This piece closes the bearing head of a small spindle drive from behind. Measured back from the front flange's shoulder, the flange's 19.97 mm spigot ends at 2.5 mm. A fixed disc, 17.96 mm across and 2.5 mm thick, lies behind that and must be clamped against the spigot. Races and cages up to 14.5 mm across turn behind the disc. A 16 × 5 mm ball bearing sits from 9.7 to 14.7 mm.

The ring gear butts on at 9.3 mm, with a 20.2 mm bore 1.4 mm deep and then an M20 × 0.5 internal thread to 14.9 mm. The disc pushes back with up to 500 N, and the bearing takes 150 N sideways. Someone must be able to hold the piece while the ring gear is tightened. There is 25 mm of width, and some oil mist. We need 2,000 a year.

All the seats are round and coaxial, so it is turned from 304 stainless, which welds well and does not rust in oil mist.

The front bore is 20 mm and leaves a 1 mm lip. A laser seam goes through that lip into the spigot. At 0.4 mm wide it has π × 20 × 0.4 = 25 mm², so 500 N gives 20 MPa. The front face stands 0.05 mm back, so the spigot clamps the disc before the faces can touch. The disc rests on a shoulder at 5 mm, where the bore drops from 18 to 14.8 mm. That chamber clears the cages by 0.15 mm a side.

The bearing seat is 16.02 mm and 0.1 mm too deep, so the bearing takes no thrust. Behind the 22 mm body come a 20.17 mm pilot, a relief and the M20 × 0.5 thread. A radial hole, 2 mm wide and deep, takes a hook spanner where the wall is 3.6 mm thick.

The model, in FreeCAD:

```python
"""Bearing housing. z = 0 is the front flange's shoulder; the piece starts 0.05 behind it and runs toward -z."""

import FreeCAD as App
import Part
from FreeCAD import Vector

BODY_D = 22
FLANGE_L = 5
HOUSING_L = 9.3
MOUTH_D = 2.3  # countersink of the spanner hole
SPANNER_D = 2
SPANNER_DEPTH = 2
SPANNER_AT = 6.7
WELD_AT, WELD_W, WELD_DEPTH = 1, 0.4, 0.08  # laser track on the bearing housing
SEAM, EDGE, LEAD_IN = 0.15, 0.2, 0.3  # chamfers
SLIP = 0.02
PILOT_PLAY = 0.03
OUT_D = 16
OUT_W = 5
CHAMBER_D = 14.8
SPIGOT_D, SEAM_GAP = 20, 0.05  # the seam stays open, so that the spigot clamps the centre disc
RACE_T = 1
DISC_D = 18
DISC_T = 2.5
ROLLER_D = 1.5
SETTING_L = 2.2
THREAD_D = 20
RELIEF_W, RELIEF_D, RING_PILOT_D, RING_PILOT_L = 0.9, 19.3, 20.2, 1.2
END_PLAY = 0.1
Z_HOUSING = -FLANGE_L
Z_RACE = Z_HOUSING
Z_DISC = Z_RACE - RACE_T - ROLLER_D
Z_REAR_RACE = Z_DISC - DISC_T - ROLLER_D
Z_SETTING = Z_REAR_RACE - RACE_T
Z_CARRIER = Z_SETTING - SETTING_L


def contour(outside, inside):
    """Outside and inside of a turned piece as (diameter, z), front to rear. A third number chamfers that corner."""
    loop = [*outside, *reversed(inside)]
    corners = []
    for k, (d, z, *chamfer_by) in enumerate(loop):
        if not chamfer_by:
            corners.append([(d, z)])
            continue
        ways = [Vector((other[0] - d) / 2, other[1] - z, 0).normalize() * chamfer_by[0] for other in (loop[k - 1], loop[(k + 1) % len(loop)])]
        corners.append([(d + 2 * way.x, z + way.y) for way in ways])
    return sum(corners[:len(outside)], []), sum(corners[len(outside):], [])[::-1]


def half_section(shape):
    outside, inside = shape
    points = [Vector(d / 2, 0, z) for d, z in [*reversed(outside), *inside]]
    return Part.Face(Part.makePolygon(points + points[:1]))


HOUSING_DISC, HOUSING_SEAT = Z_DISC - Z_HOUSING, Z_CARRIER + END_PLAY - Z_HOUSING
HOUSING_RELIEF, HOUSING_END = -HOUSING_L - RING_PILOT_L, HOUSING_SEAT - END_PLAY - OUT_W
HOUSING = contour(
    [(BODY_D, -SEAM_GAP, SEAM), (BODY_D, -WELD_AT + WELD_W / 2), (BODY_D - 2 * WELD_DEPTH, -WELD_AT), (BODY_D, -WELD_AT - WELD_W / 2),
     (BODY_D, -HOUSING_L, SEAM), (RING_PILOT_D - PILOT_PLAY, -HOUSING_L), (RING_PILOT_D - PILOT_PLAY, HOUSING_RELIEF), (RELIEF_D, HOUSING_RELIEF),
     (RELIEF_D, HOUSING_RELIEF - RELIEF_W), (THREAD_D, HOUSING_RELIEF - RELIEF_W), (THREAD_D, HOUSING_END, LEAD_IN)],
    [(SPIGOT_D, -SEAM_GAP, EDGE), (SPIGOT_D, HOUSING_DISC - END_PLAY), (DISC_D, HOUSING_DISC - END_PLAY, EDGE), (DISC_D, HOUSING_DISC - DISC_T),
     (CHAMBER_D, HOUSING_DISC - DISC_T), (CHAMBER_D, HOUSING_SEAT), (OUT_D + SLIP, HOUSING_SEAT), (OUT_D + SLIP, HOUSING_END, LEAD_IN)])

housing = half_section(HOUSING).revolve(Vector(0, 0, 0), Vector(0, 0, 1), 360)

# for a hook spanner
sink = (MOUTH_D - SPANNER_D) / 2  # depth of the 90 degree countersink
hole = Part.makeCylinder(SPANNER_D / 2, SPANNER_DEPTH - sink, Vector(BODY_D / 2 - SPANNER_DEPTH, 0, -SPANNER_AT), Vector(1, 0, 0))
# the cone runs on past the surface, for a clean cut
mouth = Part.makeCone(SPANNER_D / 2, SPANNER_D / 2 + 2 * sink, 2 * sink, Vector(BODY_D / 2 - sink, 0, -SPANNER_AT), Vector(1, 0, 0))
housing = housing.cut(hole.fuse(mouth))

result = housing
Part.show(result)
```
